A quarter-turn valve's handle is stopped by two bushings, 4,000 a year in all. A stop turns with the stem, and its two opposite tabs share parallel sides 24.1 mm apart, centred on the stem's axis. The bushings stand on two 3/8 in studs (9.53 mm), 61 mm apart with the stem midway, and must limit travel to 90°.

Each bushing rests on a flat plate with a recess round the stud, 14 mm across and 4 mm deep, its edge chamfered 0.5 mm. The stud stands 17 mm above the plate. A lock nut, 7 mm high and 14.3 mm across flats, clamps the bushing and through it the stem's gland. The tab is 8 mm thick and slides on the plate.

At worst a tab pushes with 2.9 kN. That force must go to the plate and not straight to the stud. The bushing is also part of the valve's earthing path. Outdoors, unpainted.

The 90° travel fixes the diameter: 61 · sin 45° − 24.1 = 19 mm.

To send the push into the plate, the bushing has a 13.95 mm pilot that fits the 14 mm recess, while its 10.2 mm bore stays 0.3 mm clear of the stud all round. The pilot's section is π/4 · (13.95² − 10.2²) = 71 mm², so 2.9 kN shears it at 41 MPa. It is 3.5 mm long in a 4 mm recess, so the bushing's flange, not the pilot, carries the nut's force.

The body is 7 mm high. With the nut that makes 14 mm and leaves 3 mm of stud showing, enough for the nut to grip fully.

I turn it from 316 bar, which stays bare outdoors and conducts. Outer edges are broken by 0.5 mm.

The part in FreeCAD (millimetres):

```python
"""Stop bushing."""

import FreeCAD as App
import Part
from FreeCAD import Vector

BUSHING_D, BUSHING_H = 19, 7
BUSHING_BORE = 10.2
PILOT_D = 13.95
PILOT_L = 3.5
BREAK = 0.5  # chamfer on the outer edges

pilot = Part.makeCylinder(PILOT_D / 2, PILOT_L, Vector(0, 0, -PILOT_L))
bottom_edges = [e for e in pilot.Edges if e.CenterOfMass.z < -PILOT_L + 0.01]
pilot = pilot.makeChamfer(BREAK, bottom_edges)

bushing = Part.makeCylinder(BUSHING_D / 2, BUSHING_H)
rims = [e for e in bushing.Edges if isinstance(e.Curve, Part.Circle)]
bushing = bushing.makeChamfer(BREAK, rims)

bore = Part.makeCylinder(
    BUSHING_BORE / 2, BUSHING_H + PILOT_L + 2, Vector(0, 0, -PILOT_L - 1)
)
bushing = bushing.fuse(pilot).cut(bore).removeSplitter()

result = bushing
Part.show(result)
```
